A valve handle needs a red cover that hides its fixing screw, marks the line and can be taken off again; 20,000 a year. It drops into a recess 78 mm long and 25.8 mm wide, with round ends and slightly bowed sides, whose rim stands 0.6 mm above a narrow ledge. Below the ledge, a web lies from 7.3 to 9.3 mm down, with two windows 8.6 mm wide reaching from 19.5 to 22.1 mm either side of the centre; the space under the web is open to a finger or tool. The cover carries no load beyond a hand's push, indoors.

Red ABS gives the colour right through and bends enough for snap hooks, so the cap needs no screw or glue.

The plate is 77.6 x 25.4 mm, which leaves 0.2 mm all round. It is 3.2 mm thick and stands 2.6 mm above the rim, with a rounded edge. Three panels are sunk 0.3 mm into the top, with two double arrows left standing.

Two hooks, 8 mm wide and tapering from 1.4 mm thick at the root to 1.2 mm at the tip, pass through the windows. Their 0.7 mm barbs overlap the web's edge by 0.6 mm. Over a length of 9.5 mm, that bends them by 1.5 × 1.4 × 0.6/9.5² = 1.4% strain at the root, which ABS springs back from. Sloped tips push them aside on the way in, and from below they can be pressed back to free the cap.

The barbs face outward under the plate, so the mould needs two slides. The catch has 0.2 mm of play.

CAD program (FreeCAD, mm):

```python
"""Cap. Z = 0 is the centre of the valve, 71.3 mm below the ledge that the plate rests on."""

import math

import FreeCAD as App
import Part
from FreeCAD import Vector

GRIP_R, GRIP_W, SIDE_R = 40.3, 28.4, 200  # ends and bowed sides are arcs
RIM_W = 1.3
WEB_Z = 62
CAP_TOP, CAP_T = 74.5, 3.2
CAP_PLAY = 0.2  # round the cap, and between its barbs and the web above them
CAP_Z, CAP_W = CAP_TOP - CAP_T, GRIP_W - 2 * (RIM_W + CAP_PLAY)
PANEL_DEPTH, PANEL_INSET, PANEL_R = 0.3, 3.7, (25.3, 27.9, 36.3)
ARROW_X = 34.5
ARROW = [(0, 3.6), (-1, 1.4), (-0.4, 1.4), (-0.4, -1.4), (-1, -1.4)]  # one side of it
HOOK_X, HOOK_W, HOOK_T, BARB, BARB_LEAD = 22, 8, 1.2, 0.7, 2.2  # HOOK_X is each hook's outer face
CATCH_Z = WEB_Z - CAP_PLAY

ORIGIN, X_AXIS, Z_AXIS = Vector(0, 0, 0), Vector(1, 0, 0), Vector(0, 0, 1)


def plan(z, inset, end_inset=None):
    """The grip seen from above, drawn in by inset."""
    end_r = GRIP_R - (inset if end_inset is None else end_inset)
    side_y = GRIP_W / 2 - inset
    centre = SIDE_R - GRIP_W / 2
    # corner where an end arc meets a side arc
    y = ((SIDE_R - inset) ** 2 - end_r**2 - centre**2) / (2 * centre)
    x = math.sqrt(end_r**2 - y**2)
    arcs = [
        Part.Arc(Vector(x, -y, z), Vector(end_r, 0, z), Vector(x, y, z)),
        Part.Arc(Vector(x, y, z), Vector(0, side_y, z), Vector(-x, y, z)),
        Part.Arc(Vector(-x, y, z), Vector(-end_r, 0, z), Vector(-x, -y, z)),
        Part.Arc(Vector(-x, -y, z), Vector(0, -side_y, z), Vector(x, -y, z)),
    ]
    return Part.Face(Part.Wire([arc.toShape() for arc in arcs]))


def round_corners(shape, radius):
    """Fillet the upright edges, the only straight ones in an extruded plan."""
    return shape.makeFillet(radius, [e for e in shape.Edges if isinstance(e.Curve, Part.Line)])


cap = round_corners(plan(CAP_Z, (GRIP_W - CAP_W) / 2).extrude(Vector(0, 0, CAP_T)), 2)
cap = cap.makeFillet(1.8, [e for e in cap.Edges if e.CenterOfMass.z > CAP_TOP - 0.01])

# panels sunk into the top, with an arrow left standing in each end one
sink = Vector(0, 0, -PANEL_DEPTH)
middle = round_corners(
    plan(CAP_TOP, PANEL_INSET, end_inset=GRIP_R - PANEL_R[0]).extrude(sink), 3
)
core = Part.makeCylinder(PANEL_R[1], 2, Vector(0, 0, CAP_TOP - 1))
core.rotate(ORIGIN, Z_AXIS, 90)  # keeps the seam out of the end panels
outline = [Vector(ARROW_X + x, y, CAP_TOP) for x, y in ARROW + [(-x, -y) for x, y in ARROW]]
arrow = Part.Face(Part.makePolygon(outline + outline[:1])).extrude(sink)
ends = plan(CAP_TOP, PANEL_INSET, end_inset=GRIP_R - PANEL_R[2]).extrude(sink).cut(core)
ends = round_corners(ends, 0.8).cut(arrow).cut(arrow.mirror(ORIGIN, X_AXIS))
cap = cap.cut(middle).cut(ends)

# snap hooks
back, tip = HOOK_X - HOOK_T, CATCH_Z - BARB_LEAD
profile = [
    Vector(x, -HOOK_W / 2, z)
    for x, z in [
        (HOOK_X, CAP_Z), (back - 0.2, CAP_Z), (back, tip), (HOOK_X - 0.2, tip), (HOOK_X + BARB, CATCH_Z - 0.4),
        (HOOK_X + BARB, CATCH_Z), (HOOK_X, CATCH_Z),
    ]
]
hook = Part.Face(Part.makePolygon(profile + profile[:1])).extrude(Vector(0, HOOK_W, 0))
cap = cap.fuse(hook).fuse(hook.mirror(ORIGIN, X_AXIS))

# roots of the hooks
roots = []
for edge in cap.Edges:
    c = edge.CenterOfMass
    if abs(c.x) < HOOK_X + 1 and abs(c.y) < HOOK_W / 2 + 1 and abs(c.z - CAP_Z) < 0.1:
        roots.append(edge)
cap = cap.makeFillet(0.6, roots)

result = cap
Part.show(result)
```
